On the shock absorber that tensions a robot's rubber track, this part holds the upper end of the coil spring and sets its preload. It runs on the damper's M30 x 1.5 thread, which is 9 mm long and begins 1 mm below the spring's upper end, and must centre a spring of 34 mm bore and 9 mm wire, which presses with 2,800 N at rest and 5,000 N at full stroke. It works in mud and coal dust; 80 a year are wanted.

5,000 N has to pass from the spring's end coil into a thread, so the part is a threaded collar with a flange, turned from C45 and blackened.

The flange is 52 mm across, the spring's own outside diameter, so the whole 9 mm wire is supported. It is 6 mm thick. Below it a 33.5 mm spigot, 7 mm long, enters the spring with 0.25 mm a side and keeps it off the damper. The seat is threaded through all its 13 mm, but the damper's thread reaches only 1 mm into the spigot, so 7 mm engage: 5,000 / (π x 30 x 7) is 7.6 MPa, still low for steel. Each millimetre that the seat is screwed down for more preload takes a millimetre off that engagement. The spigot's wall over the thread is 1.75 mm, enough because it only guides.

There are no spanner slots, so the spring is held compressed while the seat is turned to its place.

CAD program (build123d, mm):

```python
"""Front spring seat."""

from functools import cache
from build123d import *

SEAT_THREAD = 30
SEAT_T = 6
SPRING_SPIGOT = (33.5, 7)
SEAT_D = {"Damper": 48, "Front damper": 52}


def bevelled(corners):
    """A corner (u, v, c) becomes a chamfer of c."""
    out = []
    for before, corner, after in zip(corners[-1:] + corners[:-1], corners, corners[1:] + corners[:1]):
        here = Vector(*corner[:2])
        ends = [here + (Vector(*other[:2]) - here).normalized() * corner[2] for other in (before, after)] if len(corner) > 2 else [here]
        out += [(p.X, p.Y) for p in ends]
    return out


def turned(*corners, on=Plane.XY, mode=Mode.ADD):
    """Revolves a half section of (diameter, z) or (diameter, z, chamfer)."""
    with BuildSketch(Plane(on.origin, on.x_dir, -on.y_dir)) as section:
        Polygon(*bevelled([(c[0] / 2, *c[1:]) for c in corners]), align=None)
    revolve(section.sketch, Axis(on.origin, on.z_dir), mode=mode)


def spring_seat(kind):
    spigot, drop = SPRING_SPIGOT
    with BuildPart() as part:
        turned((SEAT_THREAD, -drop), (spigot, -drop, 0.5), (spigot, 0), (SEAT_D[kind], 0, 0.5), (SEAT_D[kind], SEAT_T, 1.5), (SEAT_THREAD, SEAT_T))
    return part.part


@cache
def make_front_spring_seat():
    return spring_seat("Front damper")


result = make_front_spring_seat()
```
